This part joins the fixed back post of a folding plant rack to the post on which a side frame turns. Two are used per side.

1. Both posts are upright 10 mm tubes, with axes 28 mm apart front to back.
2. The part is fixed to the back post. The other post turns in it through at least 90°.
3. Back and side are coated separately, 60 to 100 µm thick, before they are joined. The bearing faces must be coated, and no welding is allowed afterwards.
4. At least 0.4 mm of play on the diameter must remain between the coats.
5. Two flat rings of 15 mm outside diameter are already welded on the turning post. One bears on the top of the upper part, the other limits lift from below the lower part.
6. A shelf end passes 9.5 mm inboard of the turning axis.
7. Loads at the turning axis: 26 N vertically when the rack is lifted by one side, and 35 N sideways from a push.

The rack lives outdoors. We need 80,000 a year.

The post has to enter after coating, and the rings on it cannot pass through a bore that fits the post, so the bearing cannot be a closed eye. I wrap an S355 strip, 15 × 2 mm, into an eye with two legs. It is pierced, cropped and formed with the eye open, welded on and coated, then closed round the post and riveted.

The bore is 11 mm, which leaves 0.6 mm under four coats of 100 µm. The eye's outside radius is 7.5 mm, 2 mm clear of the shelf.

The long leg reaches the back post. The short leg stops 3 mm before it, leaving room for the weld bead. Each leg has a 3.3 mm hole for a 3 mm rivet, and a 0.2 mm gap between the legs takes their coats.

Standing the strip on edge suits the vertical load: 26 × 23 / 75 = 8 MPa. Sideways, the long leg alone sees 35 × 23 / 10 = 81 MPa.

The part in CadQuery (millimetres):

```python
"""Hinge strap. From the back post round the eye to the short leg, with a rivet hole in each leg."""

from math import acos, atan2, cos, hypot, sin
import cadquery as cq

TUBE_D = 10
HINGE_X = -28
STRAP_H = 15
STRAP_T = 2
EYE_BORE = TUBE_D + 1            # 0.7 of play between the coats
LAP_GAP = 0.2
RIVET_HOLE_D = 3.3
RIVET_EDGE = 5
BEAD = 3                         # kept clear for a fillet weld
EYE_R, NECK_R, NECK_FLAT = (EYE_BORE + STRAP_T) / 2, 2 * STRAP_T, STRAP_T
LEG_OFFSET = (STRAP_T + LAP_GAP) / 2
NECK = acos((LEG_OFFSET + NECK_R) / hypot(EYE_R + NECK_R, NECK_FLAT)) - atan2(NECK_FLAT, EYE_R + NECK_R)  # radians
STRAP_LEG = -HINGE_X - TUBE_D / 2 - (EYE_R + NECK_R) * sin(NECK) - NECK_FLAT * cos(NECK)

# centre line of the strip: long leg, neck, eye, neck, short leg
path = (
    cq.Workplane("XY")
    .lineTo(STRAP_LEG, 0)
    .tangentArcPoint((NECK_R * sin(NECK), -NECK_R * (1 - cos(NECK))))
    .line(NECK_FLAT * cos(NECK), -NECK_FLAT * sin(NECK))
    .tangentArcPoint((0, 2 * EYE_R * cos(NECK)))
    .line(-NECK_FLAT * cos(NECK), -NECK_FLAT * sin(NECK))
    .tangentArcPoint((-NECK_R * sin(NECK), -NECK_R * (1 - cos(NECK))))
    .line(-(STRAP_LEG - BEAD), 0)
    .wire()
)

# one rivet line through both legs
rivet_hole = (
    cq.Workplane("XZ", origin=(BEAD + RIVET_EDGE, 0, 0))
    .circle(RIVET_HOLE_D / 2)
    .extrude(STRAP_H, both=True)
)

strap = cq.Workplane("YZ").rect(STRAP_T, STRAP_H).sweep(path).cut(rivet_hole)

result = strap
```
